In a survey drone, the battery must move fore and aft to balance the payload. It stands on a sled, and this part carries the sled. Positions are x from the nose tip, on the centreline.

- It rests on three fuselage frames at x 108, 169 and 236, each with a flat 58 mm wide, to which it is glued. Pegs of 3 mm, 2.2 mm high, stand on the first two. Between the frames a keel 2.4 mm thick bears it along the centreline, with a notch 24 mm long and 3 mm deep under each strap.
- The sled is 2.4 mm thick with a spine 11 mm wide. It has five round holes of 4.3 mm and five slots of 5 × 4.3, at 7 mm pitch, and must be caught at x 141 and 197.
- Battery: 600 g, 45 mm wide. The sled's ends are 36 mm wide.
- Two straps, 20 × 1.2 mm, go round battery and sled at x 148 and 190.
- A hard landing is 10 g, so the battery pushes forward with 59 N.
- Up to 60 °C in storage. 25 a year.

A flat plate with two rails meets this, printed in PETG lying down. It is 135 × 56 × 2.4 mm. Rails 2.4 mm wide and 5 high run along both edges and stiffen it over the 61 and 67 mm between frames. They stand 51.2 mm apart, clear of the 45 mm battery.

Two 4 mm pegs rise 2.2 mm, just less than the sled's thickness, so the battery never stands on them. If one peg takes all of the 59 N, shear is 59/12.6 = 4.7 MPa and bending about 10 MPa, and the straps help.

On the frames, a round 3.3 mm hole locates the tray at x 108. At x 169 a slot 4.4 mm long sets only its direction, because the peg spacing varies between prints. The pegs only locate it: the glue on the three flats holds it down and passes the 59 N on to the frames.

The straps pass through slots 25 × 3 mm, 47 mm apart. Eight windows save mass and leave an 11 mm strip under the sled's spine.

The model, in build123d:

```python
"""Battery tray. Its rails stiffen it."""

from build123d import *

PLAY = 0.3  # between printed pieces that slide
LEAD_IN = 0.5
UPRIGHT = (Align.CENTER, Align.CENTER, Align.MIN)
DECK_W = 56
DECK_T = 2.4
TRAY_X = (103, 238)
TRAY_FRAMES = (108, 169, 236)
STRAP_X = (148, 190)
STRAP_W = 20
RAIL_W, RAIL_H = 2.4, 5
BATTERY = (96, 45, 76)
TRIM_PEGS = (141, 197)
TRIM_PEG_D = 4
PEG_D, PEG_L = 3, 3
PEG_SLOT = PEG_D + 1.4


def rod(start, end, d):
    start, end = Vector(start), Vector(end)
    return Solid.make_cylinder(d / 2, (end - start).length, Plane(start, z_dir=end - start))


def peg(start, way, d=PEG_D, length=PEG_L):
    """A locating peg with a lead-in; its root is sunk in the wall that carries it."""
    start, way = Vector(start), Vector(way)
    tip = start + way * (length - LEAD_IN)
    return rod(start - way * LEAD_IN, tip, d).fuse(Solid.make_cone(d / 2, d / 2 - LEAD_IN, LEAD_IN, Plane(tip, z_dir=way)))


middle, length = sum(TRAY_X) / 2, TRAY_X[1] - TRAY_X[0]
with BuildPart() as part:
    with BuildSketch():
        with Locations((middle, 0)):
            RectangleRounded(length, DECK_W, 3)
        with Locations(*((x, 0) for x in STRAP_X)), GridLocations(0, BATTERY[1] + 2, 1, 2):
            SlotOverall(STRAP_W + 5, 3, mode=Mode.SUBTRACT)
        for a, b in zip(TRAY_FRAMES, TRAY_FRAMES[1:]):
            with Locations(((a + b) / 2, 0)), GridLocations((b - a - 4) / 2, 22, 2, 2):
                RectangleRounded((b - a - 4) / 2 - 4, 11, 3, mode=Mode.SUBTRACT)
        with Locations((TRAY_FRAMES[0], 0)):
            Circle(PEG_D / 2 + 0.15, mode=Mode.SUBTRACT)
        with Locations((TRAY_FRAMES[1], 0)):
            SlotOverall(PEG_SLOT, PEG_D + PLAY, mode=Mode.SUBTRACT)
    extrude(amount=DECK_T)
    with Locations((middle, 0, DECK_T)), GridLocations(0, DECK_W - RAIL_W, 1, 2):
        Box(length - 6, RAIL_W, RAIL_H, align=UPRIGHT)
    add([peg((x, 0, DECK_T), (0, 0, 1), TRIM_PEG_D, DECK_T - 0.2) for x in TRIM_PEGS])

result = part.part
```
